- A spacer inside a drone's boom. It centres the thin shells on the carbon tube and holds one end of a motor controller.
- Datum: the tube's axis; the tube is 25 mm outside.
- Shells: inside width 39.8 mm at the datum's height, 23.9 mm above it, 21.9 mm below, with rounded corners. An upper and a lower half, glued to this part.
- Controller: sits in an opening in the boom's underside, 30 mm wide, which runs past this part. Its 2 mm flange bears upward on a flat face 21 mm below the datum, with two 2.9 x 9.5 mm self-tapping screws 9 mm either side of the middle.
- Leads up to 5.5 mm thick pass along both sides, their centres 17.7 to 17.9 mm from the datum; those of 2.5 mm lie at 19.5 mm.
- Load: about 1 N from the controller in a 3 g turn, plus its being unscrewed for service.
- 480 a year.

Shells, tube, leads and controller all want the same 40 mm of boom, so each gets its own part of the circle. A ring with a wall of about 2 mm is glued round the tube, with a gap of 0.1 mm. Above, a wedge reaches the upper shell; below, the body spreads out to the lower one. Between them each side is open from 22 degrees below level to 69 above, which passes the leads.

The underside is cut flat 21 mm below the axis, where the controller's flange lies. Two 2.3 mm pilot holes go 8.5 mm up for self-tapping screws and stop short of the tube.

The former is 10 mm thick. That leaves 3.8 mm of nylon ahead of and behind each screw hole and gives the shells a useful width of glue. Outboard, the wall at the hole's mouth is 1.85 mm, which still makes a boss of twice the screw's diameter.

PA12 takes such screws without splitting. Powder printing makes 480 a year without a mould, and the outline can follow the shells exactly. Such prints vary by up to about 0.3 mm, more than the bore's play on the tube and the 0.08 mm left for glue at each shell, so tight bores are reamed to 25.2 mm, and an outline that keeps the shells from closing is sanded down.

The part in FreeCAD (millimetres):

```python
"""Boom former. Ties tube and shells together, leaves a cable way on each side and carries one end of a motor controller."""

import math
import FreeCAD as App
import Part
from FreeCAD import Vector

BOND = 0.08


class Body:
    def __init__(self, rows, wall, lean):
        self.rows, self.wall, self.lean = rows, wall, lean


BOOM = Body(((-627, 17.5, -17.5, 0, 17.5, 2, 2), (-565, 19, -18, 0, 18, 2.2, 2.2), (-528, 23, -19, 0, 19, 2.5, 2.2), (-497, 34, -19.5, 0, 19.5, 3, 2.2),
             (-465, 39, -20, 0, 19.5, 3, 2.2), (-432, 34, -21, 0, 19.5, 3, 2.2), (-390, 24, -22, 0, 22, 2.6, 2.4), (-330, 21, -23, 0, 25, 2.5, 2.4),
             (310, 21, -23, 0, 25, 2.5, 2.4), (372, 23, -21, 0, 22, 2.6, 2.4), (414, 33, -19, 0, 19.5, 3, 2.2), (447, 37, -18, 0, 19.5, 3, 2.2),
             (480, 32, -17.5, 0, 19.5, 2.8, 2.2), (503, 21, -13, 0, 15, 2.3, 2), (515, 10, -6.5, 0, 7.5, 2, 2), (518, 4, -3, 0, 3.5, 2, 2)), 1.1, (3, 3))
BOOM_TUBE = (25, 23)
ESC_SCREW = (9, 58)
ESC_LUG_Z = -21
FORMER_T = 10


def polar(r, angle):
    return Vector(r * math.cos(math.radians(angle)), -FORMER_T / 2, r * math.sin(math.radians(angle)))


def window(x0, x1, z0, z1):
    return Part.makeBox(x1 - x0, FORMER_T, z1 - z0, Vector(x0, -FORMER_T / 2, z0))


def rod(d, start, way, length):
    return Part.makeCylinder(d / 2, length, start, way)


def row(body, y):
    """The body's row at y, on curves that pass through its rows and never overshoot them."""
    rows = body.rows
    k = min(max(sum(r[0] <= y for r in rows) - 1, 0), len(rows) - 2)
    rate = lambda i: [(v - u) / (rows[i + 1][0] - rows[i][0]) for u, v in zip(rows[i], rows[i + 1])]
    slope = lambda i: [2 * p * q / (p + q) if p * q > 0 else 0 for p, q in zip(rate(max(i - 1, 0)), rate(min(i, len(rows) - 2)))]
    h = rows[k + 1][0] - rows[k][0]
    t = (y - rows[k][0]) / h
    return [(1 + 2 * t) * (1 - t) ** 2 * a + t * (1 - t) ** 2 * h * p + t * t * (3 - 2 * t) * b + t * t * (t - 1) * h * q
            for a, b, p, q in zip(rows[k], rows[k + 1], slope(k), slope(k + 1))]


def mould_point(body, y, side, angle):
    """A point of the shell's inner face: a superellipse that leans in from the chine."""
    _, half, bottom, chine, top, n_top, n_bottom = row(body, y)
    high, n, lean = (top - chine, n_top, body.lean[0]) if side > 0 else (chine - bottom, n_bottom, body.lean[1])
    c, s = math.cos(angle), abs(math.sin(angle))
    r = (abs(c) ** n + s ** n) ** (-1 / n)
    z = (high - body.wall) * r * s
    return Vector((half - body.wall - z * math.tan(math.radians(lean))) * r * c, y, chine + side * z)


def shell_curve(body, y, side, out):
    """The curve across the shell at y, from the right chine to the left, out from its inner face."""
    points = []
    for k in range(11):
        angle = math.pi / 2 * (k / 10) ** 1.25
        point = mould_point(body, y, side, angle)
        along = mould_point(body, y, side, angle + 1e-4) - point
        normal = Vector(along.z, 0, -along.x).normalize() * side if k < 10 else Vector(0, 0, side)
        flare = math.hypot(1, (mould_point(body, y + 0.1, side, angle) - point).dot(normal) / 0.1)
        points.append(point + normal * (out * flare) if angle else point + Vector(out * flare / normal.x, 0, 0))
    points += [Vector(-p.x, p.y, p.z) for p in points[-2::-1]]
    curve = Part.BSplineCurve()
    curve.interpolate(Points=points, Parameters=[float(k) for k in range(21)])
    return curve


def full_section(body, y, out):
    lower, upper = (shell_curve(body, y, side, out) for side in (-1, 1))
    points = upper.discretize(Number=41)
    joined = Part.BSplineCurve()
    joined.interpolate(Points=[lower.StartPoint, *points[1:-1], lower.EndPoint])
    return Part.Wire([lower.toShape(), joined.toShape()])


# the section that fits inside the shell
section = Part.Face(full_section(BOOM, 0, -BOND))
former = section.extrude(Vector(0, FORMER_T / 2, 0)).fuse(section.extrude(Vector(0, -FORMER_T / 2, 0)))

# cable ways, outside the ring around the tube
ring_r = BOOM_TUBE[0] / 2 + 2
arc = Part.Arc(polar(ring_r, 69), polar(ring_r, 25), polar(ring_r, -22)).toShape()
sides = Part.makePolygon([polar(ring_r, -22), polar(40, -22), polar(40, 25), polar(40, 69), polar(ring_r, 69)])
cable_way = Part.Face(Part.Wire([arc, *sides.Edges])).extrude(Vector(0, FORMER_T, 0))
former = former.cut([cable_way, cable_way.mirror(Vector(0, 0, 0), Vector(1, 0, 0))])

# lug for the motor controller, and the tube's bore
former = former.fuse(window(-ESC_SCREW[0] - 3, ESC_SCREW[0] + 3, ESC_LUG_Z, -BOOM_TUBE[0] / 2))
former = former.cut(rod(BOOM_TUBE[0] + 0.2, Vector(0, -FORMER_T / 2, 0), Vector(0, 1, 0), FORMER_T))
former = former.cut(window(-30, 30, -40, ESC_LUG_Z)).removeSplitter()

former = former.cut([rod(2.3, Vector(side * ESC_SCREW[0], 0, ESC_LUG_Z), Vector(0, 0, 1), 8.5) for side in (1, -1)])

result = former
Part.show(result)
```
